- Cross-member in the lifting frame of a patient table; it carries the foot of the actuator that tilts the top.
- Datum: the pedestal's middle, frame 20 mm below its highest position; x across, y toward the head end, z up.
- It joins two steel side plates whose inner faces are at x = ±108 and whose lower edges are at z = 285.
- On its upper face, at z = 310, stand two lugs, 12 mm thick and 64 mm long in y, centred at x = ±26.1, y = −70.
- Load: 20 kN up or down, shared by the lugs. It holds a patient, so three times that must not make it yield.
- Room: y from −140 to −20; nothing below z = 283, where the floor plate comes at the lowest position.
- Dry, enclosed. 400 a year.

This is a short beam with two loads near its middle. I treat its ends as free to turn, which is the harsher case: 10 kN × (108 − 26.1) mm = 819 Nm.

A plate 84 mm wide and 25 mm thick has a section modulus of 8,750 mm³, so the stress is 94 MPa, and 281 MPa at three times the load. S355 of this thickness yields at about 345 MPa. A 20 mm plate would reach 440 MPa and yield. 25 mm also just fits, from the side plates' lower edges up to the lugs' feet.

The width leaves 10 mm beyond each end of the lugs for their welds. The length is the full 216 mm between the side plates, and both ends are welded. A plain rectangle without holes comes straight off the laser, and it is coated with the welded frame.

The model, in CadQuery:

```python
"""Ram bridge."""

import cadquery as cq

SADDLE_X = 108
SADDLE_FOOT = 285
RAM_BRIDGE_T = 25
RAM_Y = -70

bridge = (
    cq.Workplane("XY", origin=(0, RAM_Y, SADDLE_FOOT))
    .box(2 * SADDLE_X, 2 * 42, RAM_BRIDGE_T, centered=(True, True, False))
)

result = bridge
```
